An aluminium arm tube, 116 mm outside, has to end in a joint that can be unclamped. The tube's last 37 mm are bored to 109 mm; your part goes in there for good.

Datum is the face that meets the elbow's housing. The tube's end lies 16.5 mm behind it. The housing has a recess 84 mm across and 5 deep. It also has two 5.1 mm holes for dowels at ±46.5 mm from the axis; the dowels stay in your part. The clamp needs a rim 108 mm across and 5 thick, a 15° flank to a 102 mm neck, and that neck free for 11.5 mm from the face.

The elbow can load the connection with 377 N m of bending when its brake slips. A wire bundle with its plugs passes through the middle. The part is seen from outside. 20 a year.

All the surfaces that matter are round and share one axis, so this is a turned part. It is bonded into the tube, and 6061 matches that, so heat doesn't strain the glue.

The plug is 108.9 mm across and 36 long, with 0.05 mm of glue all round. Bending of 377 N m puts about 377,000 / (π × 54.45²) = 40 N on each millimetre of its rim, or 1.1 MPa of shear in the glue. Behind the collar the plug is hollowed to a wall of 3.5 mm, which still sees only 13 MPa.

A collar as wide as the tube, 5 mm thick, covers the tube's cut edge and sets the length. In front of it come neck and rim for the clamp, and a spigot 3 mm high that centres the housing.

The dowels sit in reamed 5 mm holes, 6 mm deep. A 76 mm bore lets the plugs through. The outside is polished.

The model, in build123d:

```python
"""Upper arm tube end."""

from collections import namedtuple
from math import radians, tan
from build123d import *

SLIP = 0.04  # play of pilots
DOWEL_PLAY = 0.1  # in the piece that comes off its dowels
BOND = 0.1  # play of bonded seats
LEAD_IN = 0.5
DRILL_POINT = 118
X, Y, Z = Vector(1, 0, 0), Vector(0, 1, 0), Vector(0, 0, 1)
BOTH = (1, -1)


class Sizes:
    def __init__(self, name, **sizes):
        self.name = name
        vars(self).update(sizes)


class Module(Sizes):
    """A joint module. Its axis is z, toward the output; its side port looks along x."""

    def __init__(self, name, **sizes):
        super().__init__(name, **sizes)
        self.front = self.face - self.rim.band / 2 - SEAL_LIP - BAND_PLAY
        self.gear_end = self.front - self.gear_deep
        self.ledge = self.gear_end - CARRIER_T - CARRIER_PLAY
        self.stack_top = self.ledge - COIL_ROOM[0] - self.coil
        self.stack_seat = self.stack_top - self.stack
        self.floor = self.stack_seat - self.coil - COIL_ROOM[1]
        self.wall = self.floor - self.wall_t
        self.race = self.wall + RACE_SHOULDER
        self.retainer = self.race + BEARING_W
        self.board = self.wall - BOARD_AT
        self.tube_end = self.wall - TUBE_AT
        self.boss = self.board - BOARD_T - GUIDE_RISE - GUIDE_T - self.pillar


class ArmModule(Module):
    """Its gear is a component set of catalogue size. The output runs in a slim crossed roller bearing that lies round the gear's cup."""

    def __init__(self, name, **sizes):
        super().__init__(name, **sizes)
        self.seat = self.gear_end
        self.cup_end = self.seat + self.gear_t + self.cup
        self.out = self.front + OUTPUT_RISE
        self.tube_top = self.out - TUBE_LIP
        self.crossed_d = self.crossed + 2 * CROSSED_W
        self.crossed_top = self.front - FLANGE_DEPTH - RING_NUT_T
        self.crossed_seat = self.crossed_top - CROSSED_W
        self.nut_thread = self.crossed_d + 2 * NUT_PITCH
        self.mouth = self.nut_thread + 1


FLANK = 15
LARGE_RIM = Sizes("Large", d=140, neck=133, tip=5, band=22, pilot=112, dowel=6, screw=5)
MEDIUM_RIM = Sizes("Medium", d=108, neck=102, tip=5, band=22, pilot=84, dowel=5, screw=4)
SPIGOT = 3
DOWEL_LENGTH = 12
BAND_PLAY = 0.5
LARGE_CLAMP = Sizes("Large clamp", rim=LARGE_RIM, d=161, bevel=(1, 1))
MEDIUM_CLAMP = Sizes("Medium clamp", rim=MEDIUM_RIM, d=126, bevel=(1, 1))
UPPER_ARM_CLAMP = Sizes("Upper arm clamp", rim=MEDIUM_RIM, d=164, bevel=(20, 5))
SEAL_LIP = 2
FLANGE_DEPTH = 5.5
OUTPUT_RISE = 1
TUBE_LIP = 2
CROSSED_W = 8
RING_NUT_T = 8
RACE_SHOULDER = 2
BEARING_W = 7
CARRIER_T = 9.4
CARRIER_PLAY = 0.1
COIL_ROOM = (1.5, 4)  # before and behind the windings
NUT_PITCH = 1
BOARD_AT = 16
BOARD_T = 1.6
TUBE_AT = 27.5
GUIDE_RISE = 12
GUIDE_T = 2
ARM_SET = Sizes("Arm", bearing=35, shaft_bore=28, tube=26, tube_wall=2, tube_bearing=(25, 32), sleeve=40, ring=50, magnet=(29, 44.5), pole=2, pin_r=36, pillar_r=47,
                retainer=(56, 63), tooth=(9, 3.5), bow=3.3, sway=2,
                board=104, notch_r=40, socket_r=41, motor_r=43, eye_r=45, eye=6.6, sink=(24, 25.5, 39, 50), sink_screw=(7, 45), grams=(11, 16, 3, 4))
LARGE = ArmModule(
    "Large", rim=LARGE_RIM, kit=ARM_SET, clamp=LARGE_CLAMP, face=104, port=96, barrel=(158, 148), rear=-80, branch=141, pillar=20,
    cap=156, cap_end=-97, skirt=-48, cap_round=14,
    bay=138, sleeve=140, sleeve_front=146, sleeve_bevel=10, wall_t=13, lead_r=46, strip=0.65, spring_grams=3.4,
    size=40, ratio=120, gear=118, gear_flange=135, gear_pcd=127, gear_screw=(24, 4, 25), gear_t=17, gear_deep=52.5, teeth_d=101.6, cam=(15, 20),
    cup=28.6, cup_boss=(32, 64, 8.5), cup_pcd=50, cup_screw=10, crossed=130, crossed_kn=25, output=126, output_pcd=98, output_screw=(5, 16),
    stator=115, stack=30, coil=6.5, air=87, rotor=72, slots=24, poles=28,
    rated=382, peak=802, speed=120, motor=5.1, amps=20, gear_grams=(850, 340, 510), crossed_grams=(70, 130), motor_grams=(830, 240, 430))
MEDIUM = ArmModule(
    "Medium", rim=MEDIUM_RIM, kit=ARM_SET, clamp=MEDIUM_CLAMP, face=80, port=77, barrel=(123, 116), rear=-64, branch=109, pillar=20,
    cap=123, cap_end=-101, skirt=-48, cap_round=14,
    bay=107, sleeve=110, sleeve_front=119, sleeve_bevel=16, wall_t=9, lead_r=42.5, strip=0.55, spring_grams=2.9,
    size=32, ratio=120, gear=90, gear_flange=110, gear_pcd=100, gear_screw=(12, 5, 25), gear_t=14, gear_deep=45.5, teeth_d=81.3, cam=(12, 16),
    cup=23.8, cup_boss=(27, 52, 6.8), cup_pcd=40, cup_screw=8, crossed=100, crossed_kn=19, output=95, output_pcd=70, output_screw=(5, 16),
    stator=85, stack=23, coil=5.5, air=63, rotor=51, slots=18, poles=20,
    rated=178, peak=459, speed=180, motor=2.4, amps=14, gear_grams=(445, 178, 267), crossed_grams=(55, 105), motor_grams=(410, 115, 190))
UPPER_ARM = Sizes("Upper arm", corner="Shoulder", drive=LARGE, head=MEDIUM, clamp=UPPER_ARM_CLAMP, length=899, tube=116, tube_wall=4,
                  sweep=78, girth=146, rise=91, socket=128, nose=118, lid=116, wall=6, lap=36)
TUBE_COLLAR = 5
SKIM = 1  # turned off the drawn tubes' diameters, where they are bonded
Bore = namedtuple("Bore", "kind at along d depth pitch through")


def drilled(places, along, d, depth, kind="drill", through=True):
    return [Bore(kind, Vector(at), along, d, depth, 0, through) for at in places]


def reamed(places, along, d, depth, through=False):
    return drilled(places, along, d, depth, "ream", through)


def pilot(hole):
    """Diameter and full depth of the drill that opens a hole."""
    if hole.kind == "tap":
        return round(hole.d - hole.pitch + 0.01, 1), hole.depth + 3 * hole.pitch
    if hole.kind == "ream":
        return hole.d - 0.2, hole.depth + 0.5
    return hole.d, hole.depth


def cut_holes(holes):
    cutters = []
    for hole in holes:
        outline = [(0, 0), (hole.d / 2, 0), (hole.d / 2, hole.depth)]
        if hole.through or hole.kind == "flat":
            outline.append((0, hole.depth))
        else:
            d, depth = pilot(hole)
            outline += [(d / 2, hole.depth), (d / 2, depth)] * (d < hole.d) + [(0, depth + d / 2 / tan(radians(DRILL_POINT / 2)))]
        cutter = Solid.revolve(Face(Wire.make_polygon([(r, 0, z) for r, z in outline])), 360, Axis.Z)
        cutters.append(Plane(hole.at, z_dir=hole.along) * cutter)
    add(cutters, mode=Mode.SUBTRACT)


def eased(*points):
    """A turned outline of (diameter, z); a third number chamfers that corner."""
    out = []
    for k, (d, z, *size) in enumerate(points):
        if not size:
            out.append((d, z))
            continue
        for other in (points[k - 1], points[(k + 1) % len(points)]):
            way = Vector((other[0] - d) / 2, other[1] - z).normalized() * size[0]
            out.append((round(d + 2 * way.X, 3), round(z + way.Y, 3)))
    return out


def turn(outline, axis=Axis.Z, mode=Mode.ADD):
    """Revolves an outline of (diameter, length along the axis)."""
    across = -X if abs(axis.direction.Z) > 0.5 else Z
    with BuildSketch(Plane(axis.position, x_dir=across, z_dir=across.cross(axis.direction))) as half:
        Polygon(*[(d / 2, z) for d, z in outline], align=None)
    revolve(half.sketch, axis, mode=mode)


def rim_outline(rim, face, way):
    """From the mating face over the V-rim to the end of its neck; way is the sign of the direction into the piece."""
    flank = round((rim.d - rim.neck) / 2 * tan(radians(FLANK)), 3)
    steps = [(rim.d - 2 * LEAD_IN, 0), (rim.d, LEAD_IN), (rim.d, rim.tip), (rim.neck, rim.tip + flank), (rim.neck, neck_length(rim))]
    return [(d, face + way * z) for d, z in steps]


def neck_length(rim):
    return rim.band / 2 + BAND_PLAY


def dowel_places(rim, centre):
    return [Vector(centre) + Y * side * (rim.pilot + rim.neck) / 4 for side in BOTH]


def dowel_holes(rim, centre, along, loose=True):
    """The dowels only clock a link; its torque passes by the friction of the clamped rims."""
    return reamed(dowel_places(rim, centre), along, rim.dowel + DOWEL_PLAY * loose, DOWEL_LENGTH / 2 + loose)


def tube_end_outline(link):
    """Bonded into the tube; carries the V-rim and pilot for the next housing."""
    rim = link.head.rim
    neck, plug, bore = -neck_length(rim), link.tube - 2 * link.tube_wall + SKIM - BOND, rim.pilot - 8
    collar = neck - TUBE_COLLAR
    return eased((bore, SPIGOT, 1), (rim.pilot - SLIP, SPIGOT, LEAD_IN), (rim.pilot - SLIP, 0), *rim_outline(rim, 0, -1), (link.tube, neck, 1), (link.tube, collar),
                 (plug, collar), (plug, collar - link.lap, 1), (plug - 7, collar - link.lap, 1), (plug - 7, collar - 2), (bore, collar - 2, 1))


def tube_end_holes(link):
    return dowel_holes(link.head.rim, (0, 0, 0), -Z, False)


link = UPPER_ARM
outline = tube_end_outline(link)
holes = tube_end_holes(link)

with BuildPart() as piece:
    turn(outline)
    if holes:
        cut_holes(holes)

result = piece.part
```
